This is the top of a roller carriage that surrounds a beam. Positions are in mm from the centre of its upper face: x across, y along.

1. Tooling on top: M6 threads at (±25, ±45) and (±47.5, ±23). Load 500 N.
2. Four roller studs at (±60, ±48.5), dropped in from above. Heads 19 in diameter and 7 high, which must stay below the face; shanks 13.97 in diameter and 10 long. Each stud clamps against the underside.
3. Two side plates against the faces at x ±81.5. On each: M6 screws at y 0 and ±66, entering 11.5; 5 mm dowels at y ±33; all 10 below the upper face.
4. A moving belt, 30 wide, passes along the middle with its back 14.6 below the upper face.
5. 200 a year, indoors.

The stud sets the thickness. A 7 mm head needs a well, which I make 9.5 mm deep. The 10 mm shank then needs slightly more than its own length, 10.5 mm, so that the stud clamps on the plate and never bottoms. Together that is 20 mm, which also puts the side screws at mid-thickness.

I mill the piece from 6061 plate, 163 x 145 mm. The length leaves room for the outer side screws, whose holes pass the stud wells with more than 2 mm of metal.

The belt would run into a plain underside, so a notch 36 mm wide and 7 mm deep clears it by 1.6 mm above and 3 mm at each side. That leaves 13 mm. With 500 N at the middle of the 120 mm between rollers, bending is 15 N m over 145 x 13 mm, or 3.7 MPa.

The part in FreeCAD (millimetres):

```python
"""Boxed carriage plate."""

import math
import FreeCAD as App
import Part
from FreeCAD import Vector

TAP_DRILL = {4: 3.3, 5: 4.2, 6: 5, 8: 6.8}
DRILL_POINT = 118
LEAD_IN = 0.4
DOWEL_D = 5
DOWEL_REAMED, DOWEL_DRILL, DOWEL_DRILLED = 6.5, 4.8, 7.5
ROD_X = 38.25
ROLLER_OFFSET = 21.75
ROLLER_X, ROLLER_Y = ROD_X + ROLLER_OFFSET, 48.5
STUD_SHANK_D = 14
PLATE_L, PLATE_W, PLATE_T = 145, 163, 20
STUD_WELL_D, STUD_WELL_DEPTH, STUD_WELL_CHAMFER = 28, 9.5, 1
INNER_TOOL_HOLES, OUTER_TOOL_HOLES = ([(sx * x, sy * y) for sx in (-1, 1) for sy in (-1, 1)] for x, y in ((25, 45), (47.5, 23)))  # M6
TOOL_HOLES = INNER_TOOL_HOLES + OUTER_TOOL_HOLES
NOTCH_W, NOTCH_H = 36, 7
SIDE_SCREW_Y = 66
SIDE_TAPPED = 13
SIDE_DRILLED = 15
SIDE_DOWEL_Y = 33
SIDES = (-1, 1)


def point_length(d):
    return d / 2 / math.tan(math.radians(DRILL_POINT / 2))


def hole(d, depth):
    return [Part.makeCylinder(d / 2, depth, Vector(0, 0, -depth))]


def drilled_hole(d, depth):
    length = point_length(d)
    point = Part.makeCone(0, d / 2, length, Vector(0, 0, -depth - length))
    return hole(d, depth) + [point]


def mouth(d, size=LEAD_IN):
    return [Part.makeCone(d / 2, d / 2 + size, size, Vector(0, 0, -size))]


def tapped_hole(m, tapped, drilled):
    return drilled_hole(TAP_DRILL[m], drilled) + hole(m, tapped)


def dowel_hole(reamed=DOWEL_REAMED):
    return drilled_hole(DOWEL_DRILL, DOWEL_DRILLED) + hole(DOWEL_D, reamed) + mouth(DOWEL_D)


def cut_at(shape, tools, position, rotation=App.Rotation()):
    matrix = App.Placement(position, rotation).toMatrix()
    for tool in tools:
        shape = shape.cut(tool.transformed(matrix))
    return shape


STUD_HOLES = [(sx * ROLLER_X, sy * ROLLER_Y) for sx in SIDES for sy in SIDES]


def carriage_features():
    body = Part.makeBox(PLATE_W, PLATE_L, PLATE_T, Vector(-PLATE_W / 2, -PLATE_L / 2, -PLATE_T))
    for x, y in STUD_HOLES:
        well = hole(STUD_WELL_D, STUD_WELL_DEPTH) + mouth(STUD_WELL_D, STUD_WELL_CHAMFER)
        body = cut_at(body, hole(STUD_SHANK_D, PLATE_T) + well, Vector(x, y, 0))
        body = cut_at(body, mouth(STUD_SHANK_D), Vector(x, y, -STUD_WELL_DEPTH))
    for x, y in TOOL_HOLES:
        body = cut_at(body, hole(6, PLATE_T) + mouth(6), Vector(x, y, 0))
    return body


plate = carriage_features()
plate = plate.cut(Part.makeBox(NOTCH_W, PLATE_L, NOTCH_H, Vector(-NOTCH_W / 2, -PLATE_L / 2, -PLATE_T)))
for s in SIDES:
    outward = App.Rotation(Vector(0, 1, 0), 90 * s)
    for y in (-SIDE_SCREW_Y, 0, SIDE_SCREW_Y):
        plate = cut_at(plate, tapped_hole(6, SIDE_TAPPED, SIDE_DRILLED), Vector(s * PLATE_W / 2, y, -PLATE_T / 2), outward)
    for y in (-SIDE_DOWEL_Y, SIDE_DOWEL_Y):
        plate = cut_at(plate, dowel_hole(DOWEL_DRILLED), Vector(s * PLATE_W / 2, y, -PLATE_T / 2), outward)

result = plate.removeSplitter()
Part.show(result)
```
